When a vacuum gate valve is assembled, the fitter has to move the fixed pivot of its linkage until the gate, which 25° ramps lift, just meets its seat at dead centre, and this piece sets that position. It lies under the pivot's foot, 17 x 24 x 3 mm, in a pocket of 17.2 x 24.2 mm with 3.2 mm corner radii and a depth of 3.2 mm, where two M4 screws 15 mm apart pass 2.5 mm to one side of the pocket's centre; the gap to be filled is nominally 1 mm and may come out between 0.4 and 1.8 mm. The linkage presses the foot down with 1.1 kN, the place is in ultra-high vacuum and baked at 150 °C, and 40 valves are built a year, each with one.

The gate is lifted by 25° ramps, so 0.1 mm more under the pivot raises it by 0.1 x tan 25° = 0.05 mm. That is fine enough to set by choosing from common sheet thicknesses, and a solid shim cannot work loose as an adjusting screw can. I cut it by laser from 304L shim sheet, deburr it so that it lies flat, and passivate it. The nominal piece is 1 mm thick.

The outline is 16 x 23 mm, 0.5 mm inside the foot on every side, so it drops into the pocket without catching on the walls. Some 327 mm² still bear, and 1,120 / 327 = 3.4 MPa will not crush it. The two holes are 4.5 mm, clear of the M4 screws, which also keep the shim in place.

Side thrust is left to the foot and the pocket's wall: even over a 1.8 mm shim, the foot stands 1.4 mm deep in the pocket.

The part in OpenSCAD (millimetres):

```openscad
// Anchor shim. Its thickness, 0.4 to 1.8, is chosen in assembly so that the gate just meets the seat at dead centre; 0.1 more lifts the gate by 0.05.
// The origin is on the underside, below the pivot's axis; the pocket's centre is at x = 8.5.

$fn = 96;
eps = 0.01;

shim_t = 1;
anchor_foot = [17, 24];
anchor_foot_r = 3.2;
anchor_foot_at = [8.5, 0];
anchor_screws = [[11, -7.5], [11, 7.5]];

// Round bosses along z.
module rounds(d, start, end, at = [[0, 0]]) {
    for (p = at)
        translate([p[0], p[1], start])
            cylinder(d = d, h = end - start);
}

// Rectangular pad along z, with corner radius r.
module pad(size, start, end, r, at = [0, 0]) {
    translate([at[0], at[1], start])
        linear_extrude(end - start)
            offset(r)
                square([size[0] - 2 * r, size[1] - 2 * r], center = true);
}

difference() {
    pad([anchor_foot[0] - 1, anchor_foot[1] - 1], 0, shim_t, anchor_foot_r, anchor_foot_at);
    rounds(4.5, -eps, shim_t + eps, anchor_screws);
}
```
